We need a plate that hangs a stepper motor beside the spindle of a wafer prealigner and also carries the home sensor. Datum: spindle axis and the end face of its housing, x toward the motor.

- Housing: 35 mm across, M3 threads at radius 14.25 mm (0, 120, 240°). In its mouth sits a 22 mm bearing, 0.3 mm below the face; a nut 15 mm over corners rises 3.7 mm above it.
- Motor: size 17, 42.3 mm square, 279 g, 22 mm pilot, M3 threads 31 mm apart, axis at x = 51.7 mm. Its face is level with the housing's. It must shift 1 mm each way to tension the belt, which pulls with 42 N or more.
- Home sensor: a fork 13.4 mm wide and 6 mm thick, its width along the radius at -60°. Its screw holes are 8 mm apart, centred at radius 25 mm and height 3 mm.
- The spindle's pulley begins at height 9 mm; the middle of the belt runs at 21 mm.

A cover leaves 34.9 mm radius round the axis and ±23.4 mm beside the motor. Quantity: 300 a year.

The belt pulls motor and spindle together, so a single flat plate joins them. It is milled from 6061 bar, 6 mm thick. The belt runs 18 mm above the plate's middle, so its pull both presses the plate in its own plane and bends it: 42 N make 0.76 N m. Across the 35 mm width that is about 4 MPa, which 6061 bears easily.

The motor's four screws pass through slots 2 mm longer than they are wide, and the pilot's opening is lengthened alike. The motor can thus be drawn back 1 mm either way and clamped when the belt is tight.

Over the spindle is a 20 mm hole. It clears the nut's 15 mm corners, yet its edge still reaches 1 mm over the bearing's outer ring.

The home sensor is screwed to the side of an ear, with M3 threads in the middle of the 6 mm thickness. That puts its fork upright at 25 mm radius. The ear is 8 mm wide and its outer corner lies 33.8 mm from the axis, 1.1 mm inside the cover.

The part in build123d (millimetres):

```python
"""Motor plate."""

import math
from build123d import *

PITCH = {1.6: 0.35, 2: 0.4, 2.5: 0.45, 3: 0.5, 4: 0.7, 5: 0.8}
CLEARANCE = {1.6: 1.8, 2: 2.4, 2.5: 2.9, 3: 3.4, 4: 4.5, 8: 8.4}
HOUSING_D = 35
TOP_SCREW_R, TOP_SCREW_ANGLES = 14.25, (0, 120, 240)
MOTOR_X = 51.7
MOTOR_W = 42.3
MOTOR_HOLES = 31
MOTOR_PILOT = 22
BELT_TAKE_UP = 2
MOTOR_PLATE_T, EAR_W, RETAINER_D = 6, 8, 20
VANE_R = 25
SLOT_SENSOR = (13.4, 16, 6)
SLOT_SENSOR_HOLES = [(-4, 0), (4, 0)]
HOME_ANGLE = -60
X, Y, Z = Vector(1, 0, 0), Vector(0, 1, 0), Vector(0, 0, 1)
UPRIGHT = (Align.CENTER, Align.CENTER, Align.MIN)


def aim(at, way, across=None):
    """A place at a point, with its z along way and its x along across."""
    return Plane(origin=at, x_dir=across, z_dir=way).location


def polar(radius, angle):
    return radius * math.cos(math.radians(angle)), radius * math.sin(math.radians(angle))


def core_drill(d, pitch):
    return round((d - pitch) * 20) / 20


ON_EAR = Location((0, 0, 0), HOME_ANGLE) * Location((0, SLOT_SENSOR[2] / 2, 0))  # on the motor plate
ON_HOME = ON_EAR * aim((VANE_R, 0, MOTOR_PLATE_T / 2), -Y, X)


def boss(at, way, d, length, mode=Mode.ADD):
    with Locations(aim(at, way)):
        Cylinder(d / 2, length, align=UPRIGHT, mode=mode)


def drill(at, way, d, depth):
    boss(at, way, d, depth, Mode.SUBTRACT)


def tap(at, way, d, depth, pitch=None):
    """A blind thread; its core hole runs on for the tap's lead."""
    pitch = pitch or PITCH[d]
    drill(at, way, core_drill(d, pitch), depth + 2 * pitch)
    drill(at, way, d, depth)


with BuildPart() as plate:
    with BuildSketch() as plan:
        Circle(HOUSING_D / 2)
        Rectangle(MOTOR_X, HOUSING_D, align=(Align.MIN, Align.CENTER))
        with Locations((MOTOR_X, 0)):
            RectangleRounded(MOTOR_W, MOTOR_W, 3)
        with Locations(ON_EAR):
            Rectangle(VANE_R + SLOT_SENSOR[0] / 2 + 0.3, EAR_W, align=Align.MIN)
        offset(amount=3.2)
        offset(amount=-3.2)
        with Locations(ON_EAR), Locations((VANE_R, 0)):  # the home sensor's seat
            RectangleRounded(SLOT_SENSOR[0] + 4.6, 2 * EAR_W, 2.1, align=(Align.CENTER, Align.MAX), mode=Mode.SUBTRACT)
        Circle(RETAINER_D / 2, mode=Mode.SUBTRACT)
        with Locations([polar(TOP_SCREW_R, angle) for angle in TOP_SCREW_ANGLES]):
            Circle(CLEARANCE[3] / 2, mode=Mode.SUBTRACT)
        with Locations((MOTOR_X, 0)):
            SlotCenterToCenter(BELT_TAKE_UP, MOTOR_PILOT + 0.2, mode=Mode.SUBTRACT)
            with GridLocations(MOTOR_HOLES, MOTOR_HOLES, 2, 2):
                SlotCenterToCenter(BELT_TAKE_UP, CLEARANCE[3], mode=Mode.SUBTRACT)
    extrude(amount=MOTOR_PLATE_T)
    with Locations(ON_HOME), Locations(SLOT_SENSOR_HOLES):
        tap((0, 0, 0), -Z, 3, 5)

result = plate.part
```
